Design the link between our robot's shoulder and elbow, 325 mm apart. Datum: the shoulder axis and the shoulder hub's top face.

- Shoulder hub, below: 156 mm wide, 40 mm spigot, sixteen M4 on 77 mm, 5 mm dowel 28 mm toward the elbow.
- Elbow hub, on top, 60 mm above the datum: 104 mm wide, 40 mm spigot, sixteen M3 on 62 mm, dowel 45 mm toward the shoulder.
- Both hubs' screws go in from the opposite side, through openings that 88 mm snap-in caps close.
- End caps: four M4 each, 65 mm either side, 24 mm above and below mid-height.
- A 22 mm stop peg, pressed in from below 94 mm out, takes 18 kN sideways in a crash.
- At full fold a stop hits either flank, 75 mm from the middle and 39 mm up, with 9 kN.

It carries 6 kg held 275 mm beyond the elbow, plus 12 kg of mechanism. Stiffness matters most. 600 a year.

The link has the same section from end to end, so I extrude it in 6063-T6, saw it to 507 mm and mill only the joints and the peg's bore. 600 a year uses about 300 m of profile.

The section is 150 x 62 mm. About half of the metal lies in two 6 mm decks between webs 92 mm apart, where it resists bending best. With a second moment of about 1.4 x 10⁶ mm⁴, the 6 kg load lowers the elbow by some 0.02 mm, leaving the openings aside. The side cells have 2.5 mm skins, and a level web backs each flank where the stop hits. Four open ports in the profile take the end caps' screws, tapped without drilling.

At each joint one deck has the hub's spigot bore and screw holes, and the other an 88 mm opening for the driver. The hub seats are faced 1 mm deep, and the second set-up rests on the first one's faces, which keeps both axes parallel.

The peg's bore passes the lower deck and ends blind in the upper one, so both decks hold it.

CAD program (FreeCAD, mm):

```python
"""Inner arm. The origin is on the shoulder axis at the arm's mid-height, 30 mm above the shoulder hub's top face; +X points to the elbow."""

import math
import FreeCAD as App
import Part
from FreeCAD import Vector

INNER_LENGTH = 325
ARM_HEIGHT = 62
PITCH = {3: 0.5, 4: 0.7, 5: 0.8, 6: 1.0, 8: 1.25, 10: 1.5}
CLEAR = {3: 3.4, 4: 4.5, 5: 5.5, 6: 6.6, 8: 9, 10: 11}
DOWEL_FREE = 5.03
LEAD_IN = 0.5
UP, DOWN = Vector(0, 0, 1), Vector(0, 0, -1)


def cos(degrees):
    return math.cos(math.radians(degrees))


def sin(degrees):
    return math.sin(math.radians(degrees))


def circle_of(count, d, x=0):
    """Places on a bolt circle."""
    return [(x + d / 2 * cos(360 * k / count), d / 2 * sin(360 * k / count)) for k in range(count)]


def corners_of(dx, dy, x=0, y=0):
    return [(x + i * dx, y + j * dy) for i, j in ((1, 1), (-1, 1), (-1, -1), (1, -1))]


def both_sides(places):
    """The places, and their mirror images in the X axis in the opposite order."""
    return [*places, *((x, -y, *rest) for x, y, *rest in reversed(places))]


def outline(points):
    """A face through corners (x, y) or (x, y, radius)."""
    corners = [Vector(p[0], p[1], 0) for p in points]
    path = []
    for k, p in enumerate(points):
        corner = corners[k]
        if len(p) == 2:
            path.append([corner])
            continue
        r = p[2]
        u = (corners[k - 1] - corner).normalize()
        v = (corners[(k + 1) % len(corners)] - corner).normalize()
        half = u.getAngle(v) / 2
        middle = corner + (u + v).normalize() * (r / math.sin(half) - r)
        path.append([corner + u * (r / math.tan(half)), middle, corner + v * (r / math.tan(half))])
    edges = []
    for k, p in enumerate(path):
        edges.append(Part.LineSegment(path[k - 1][-1], p[0]).toShape())
        if len(p) == 3:
            edges.append(Part.Arc(*p).toShape())
    return Part.Face(Part.Wire(edges))


def box_outline(length, width, r, x=0, y=0):
    return outline([(*p, r) for p in corners_of(length / 2, width / 2, x, y)])


def disc(d, x=0, y=0):
    return Part.Face(Part.Wire(Part.Circle(Vector(x, y, 0), UP, d / 2).toShape()))


def dowel_slot(x, z, depth):
    """A slot along X, 2 mm between its centres, cut upwards from z."""
    r = DOWEL_FREE / 2
    a, b = x - 1, x + 1
    wire = Part.Wire([
        Part.LineSegment(Vector(a, -r, z), Vector(b, -r, z)).toShape(),
        Part.Arc(Vector(b, -r, z), Vector(b + r, 0, z), Vector(b, r, z)).toShape(),
        Part.LineSegment(Vector(b, r, z), Vector(a, r, z)).toShape(),
        Part.Arc(Vector(a, r, z), Vector(a - r, 0, z), Vector(a, -r, z)).toShape(),
    ])
    return Part.Face(wire).extrude(Vector(0, 0, depth))


SIZE_25_INNER_CIRCLE, SIZE_20_INNER_CIRCLE = 77, 62
BASE_R = 78
ARM_OVERHANG, ARM_HALF, ARM_EDGE, ARM_BAND = 91, 75, 71, 9
ARM_SKIN, ARM_DECK, ARM_WEB_Y, ARM_WEB, SPINE = 2.5, 6, 46, 3, (14, 6)
HUB_SPIGOT_D, ACCESS_D, END_BOLTS = 40, 88, corners_of(65, 24)
ELBOW_HUB_D, HUB_SINK = 104, 1  # both hubs sit in faced seats, which set the two axes parallel
SHOULDER_SEAT_D, ELBOW_SEAT_D = 2 * BASE_R + 1, ELBOW_HUB_D + 1
SHOULDER_PIN, ELBOW_PIN = (28, 0), (-45, 0)  # the dowels that clock the hubs
PEG_X = 94
PEG_SHANK_D, PEG_SEAT = 22, ARM_HEIGHT - 2  # the peg is pressed through the lower deck into a blind seat in the upper one


def arm_outline(inset=0):
    side = [(ARM_HALF - inset, ARM_BAND), (ARM_EDGE - 0.82 * inset, ARM_HEIGHT / 2 - inset, max(3 - inset, 1))]
    return outline(both_sides([*side, *((-y, *rest) for y, *rest in reversed(side))]))


def arm_section():
    """The extrusion: a thick-decked middle cell with a spine, light side cells, a web behind each flank where the elbow's stop strikes, and four open screw ports."""
    deck, web = ARM_HEIGHT / 2 - ARM_DECK, ARM_WEB_Y + ARM_WEB
    walls = [outline(corners_of(web, ARM_HEIGHT / 2)), outline(corners_of(ARM_HALF, ARM_SKIN / 2, 0, ARM_BAND))]
    for y, z in END_BOLTS:
        walls.append(box_outline(16, 16, 4, y + math.copysign(4, y), z + math.copysign(4, z)))
    cells = [arm_outline(ARM_SKIN).cut(walls)]
    for y, z in END_BOLTS:
        cells.append(disc(4 - PITCH[4], y, z))
        angle = math.degrees(math.atan2(-z / abs(z), -y / abs(y)))
        cells.append(outline(corners_of(3, 0.8, 3)).rotated(Vector(0, 0, 0), UP, angle).translated(Vector(y, z, 0)))
    spine = [(SPINE[0] / 2, -deck, 1.5), (SPINE[0] / 2, SPINE[1] - deck, 1.5)]
    cells.append(outline([(ARM_WEB_Y, deck, 2), (ARM_WEB_Y, -deck, 2), *spine, *((-y, *rest) for y, *rest in reversed(spine)), (-ARM_WEB_Y, -deck, 2), (-ARM_WEB_Y, deck, 2)]))
    return arm_outline().cut(cells).Faces[0]


def seat_bore(d, mouth, floor, x=0):
    """A bore with a lead-in."""
    way = math.copysign(1, floor - mouth)
    axis = Vector(0, 0, way)
    lead_in = Part.makeCone(d / 2 + LEAD_IN, d / 2, LEAD_IN, Vector(x, 0, mouth), axis)
    bore = Part.makeCylinder(d / 2, abs(floor - mouth) - LEAD_IN, Vector(x, 0, mouth + way * LEAD_IN), axis)
    return lead_in.fuse(bore)


top, seat, deck = ARM_HEIGHT / 2, ARM_HEIGHT / 2 - HUB_SINK, ARM_HEIGHT / 2 - ARM_DECK

arm = arm_section().extrude(Vector(0, 0, INNER_LENGTH + 2 * ARM_OVERHANG))
# the section's x and y become Y and Z, and its normal becomes X
arm.Placement = App.Placement(Vector(-ARM_OVERHANG, 0, 0), App.Rotation(Vector(1, 1, 1), 120))

arm = arm.cut(Part.makeCylinder(SHOULDER_SEAT_D / 2, HUB_SINK, Vector(0, 0, -top)))
for x in (0, INNER_LENGTH):  # the elbow's seat, and a land under the joint cap: the arm lies on both while the shoulder's seat is faced
    arm = arm.cut(Part.makeCylinder(ELBOW_SEAT_D / 2, HUB_SINK, Vector(x, 0, seat)))

for bore in (
    seat_bore(ACCESS_D, seat, -deck),
    seat_bore(HUB_SPIGOT_D, -seat, 0),
    seat_bore(ACCESS_D, -top, 0, INNER_LENGTH),
    seat_bore(HUB_SPIGOT_D, seat, 0, INNER_LENGTH),
    seat_bore(PEG_SHANK_D, -top, PEG_SEAT - top, PEG_X),
):
    arm = arm.cut(bore)

arm = arm.cut([dowel_slot(SHOULDER_PIN[0], -top, ARM_DECK), dowel_slot(INNER_LENGTH + ELBOW_PIN[0], deck, ARM_DECK)])

holes = [Part.makeCylinder(CLEAR[4] / 2, ARM_DECK - HUB_SINK, Vector(x, y, -seat), UP) for x, y in circle_of(16, SIZE_25_INNER_CIRCLE)]
holes += [Part.makeCylinder(CLEAR[3] / 2, ARM_DECK - HUB_SINK, Vector(x, y, seat), DOWN) for x, y in circle_of(16, SIZE_20_INNER_CIRCLE, INNER_LENGTH)]
for x, way in ((-ARM_OVERHANG, 1), (INNER_LENGTH + ARM_OVERHANG, -1)):
    holes += [Part.makeCylinder(4 / 2, 11, Vector(x, y, z), Vector(way, 0, 0)) for y, z in END_BOLTS]
arm = arm.cut(holes)

result = arm.removeSplitter()
Part.show(result)
```
